- Job: the outer frame under the deck plate of a 140 kg wheeled robot. It stiffens the deck, takes bumps and adds weight low down.
- Datum: robot's centre, front at −y, floor at z = 0.
- Deck: 8 mm plate, underside at z = 98, M8 screws at (±80, −315), (±268, −180/−130/−80), (±95, 335), (±20, 335).
- Casters at (±228, −268) and (±228, 290) swivel all round on Ø80 wheels, 30 wide, that trail 25.
- Drive wheels: Ø120, x from 259 to 309 on both sides, axle at y = 125, z = 60; they move 8 mm up and down.
- Wheel guards: M4 screws from above at (±313, 53) and (±313, 197). Their outer faces at x = ±324 must cover the frame there.
- Body cover: M5 screws pass from below at (±165, −316) and (±140, 335).
- Swing arms of the drive wheels: M6 screw heads, Ø10 and 6 high, under the deck at (±256, −36) and (±256, −4).
- Two flat bumper strips, 149 × 27 and 14 deep, on the front. They are safety edges: pressed, they stop the robot. Lashing eyes near the corners.
- Room: 700 wide, 800 long, 60 clear of the floor.
- Ten a year, indoors.

The frame has to be stiff, heavy and low, and everything it meets lies in plan. A flat ring cut from 25 mm mild steel plate does that with no welding: about 23 kg, with its underside 73 mm above the floor. The laser cuts both outlines; threads and holes are drilled in a jig.

The inner outline follows the moving parts. Around each caster it stays at least 56 mm from the swivel axis, against the 50 that the wheel sweeps at this height. Beside each drive wheel it runs at x = 311, 2 mm from the tyre, and the outside there is at 321 so that the guard covers it. That leaves a web only 10 mm wide, which is a further reason for steel and for the full 25 mm of height.

The front edge runs straight at y = −361 from corner to corner. The front bar is thus 61 mm wide in the middle, and the bumpers have a flat face to x = ±294. Their own faces are at −375, 14 mm ahead of the steel, which makes 775 mm to the frame's rear edge, of the 800 allowed. A bar only 32 mm wide would save 2.3 kg, but it would put the bumpers' faces at −346, 15 mm behind the corners: a wall, or a leg at a corner, would meet bare steel and the robot would not be stopped. Two strips of 149 cover only half of the flat face, and a leg that meets the bare half does not stop the robot. Each must therefore be 290 long, from x = ±4 to ±294, before the robot runs; the bumpers' designer is asked for that. The corners' 38 mm rounds stay bare even then, and a leg that meets only a round does not stop the robot. M8 threads are 14 mm deep and stay blind. Four Ø16 holes in the corners take the lashing eyes.

The part in FreeCAD (millimetres):

```python
"""Rim."""

import math

import FreeCAD as App
import Part
from FreeCAD import Vector

PITCH = {2: 0.4, 2.5: 0.45, 3: 0.5, 4: 0.7, 5: 0.8, 6: 1, 8: 1.25, 10: 1.5, 12: 1.75, 16: 1.5}  # the last is a cable gland's
CLEAR = {2: 2.4, 2.5: 2.9, 3: 3.4, 4: 4.5, 5: 5.5, 6: 6.6, 8: 9, 10: 11, 12: 13}


def both_sides(spots):
    return [(side * x, y) for x, y in spots for side in (1, -1)]


def mirrored(half):
    """A closed outline from its right half."""
    return [*half, *[(-x, *rest) for x, *rest in reversed(half) if x]]


def over(z, spots):
    """Places on a face at height z that looks up."""
    return [Vector(x, y, z) for x, y in spots]


def outline_of(z, corners):
    """A face at height z of corners (x, y, radius)."""
    points = [Vector(x, y, z) for x, y, _ in corners]
    arcs = []
    for i, (_, _, radius) in enumerate(corners):
        corner = points[i]
        back = (points[i - 1] - corner).normalize()
        ahead = (points[(i + 1) % len(points)] - corner).normalize()
        half_angle = back.getAngle(ahead) / 2
        setback = radius / math.tan(half_angle)
        inward = (back + ahead).normalize()
        middle = corner + inward * (radius / math.sin(half_angle) - radius)
        arcs.append((corner + back * setback, middle, corner + ahead * setback))

    edges = []
    for i, (start, middle, end) in enumerate(arcs):
        edges.append(Part.LineSegment(arcs[i - 1][2], start).toShape())
        edges.append(Part.Arc(start, middle, end).toShape())
    return Part.Face(Part.Wire(edges))


def drilled(shape, places, diameter, depth):
    return shape.cut([Part.makeCylinder(diameter / 2, depth, at - Vector(0, 0, depth)) for at in places])


def tapped(shape, places, thread, depth):
    """Blind threads, with the tap drill's run-out under them."""
    shape = drilled(shape, places, thread, depth)
    return drilled(shape, places, thread - PITCH[thread], depth + 2 * PITCH[thread])


RIM_Z = (73, 98)
RIM_OUTSIDE = [(332, -361, 38), (332, -232, 30), (310, -186, 30), (310, -60, 3), (302, -48, 3), (302, 10, 6), (311, 22, 6), (321, 58, 20), (321, 208, 6), (332, 216, 12), (332, 400, 38), (236, 400, 30), (170, 372, 30)]  # the bumpers sit on its straight front edge
RIM_INSIDE = [(180, -300, 6), (186, -326, 12), (285, -326, 40), (285, -212, 12), (255, -200, 6), (255, -68, 6), (266, -56, 6), (266, 36, 6), (311, 62, 6), (311, 188, 6), (284, 206, 6), (284, 348, 40), (180, 348, 12), (172, 322, 6)]
RIM_HOLES = both_sides([(307, -312), (303, 362)])  # for lashing eyes
DECK_SPOTS = both_sides([(80, -315), (268, -180), (268, -130), (268, -80), (95, 335), (20, 335)])
WHEEL_Y = 125
HOOD_SPOTS = [(313, WHEEL_Y + y) for y in (-72, 72)]
BLOCK_SPOTS = both_sides([(165, -316), (140, 335)])


def make_rim():
    up = Vector(0, 0, RIM_Z[1] - RIM_Z[0])
    rim = outline_of(RIM_Z[0], mirrored(RIM_OUTSIDE)).extrude(up)
    rim = rim.cut(outline_of(RIM_Z[0], mirrored(RIM_INSIDE)).extrude(up))
    rim = drilled(rim, over(RIM_Z[1], RIM_HOLES), 16, 25)
    rim = tapped(rim, over(RIM_Z[1], DECK_SPOTS), 8, 14)
    rim = tapped(rim, over(RIM_Z[1], both_sides(HOOD_SPOTS)), 4, 9)
    rim = drilled(rim, over(RIM_Z[1], BLOCK_SPOTS), CLEAR[5], 25)
    return rim


result = make_rim()
Part.show(result)
```
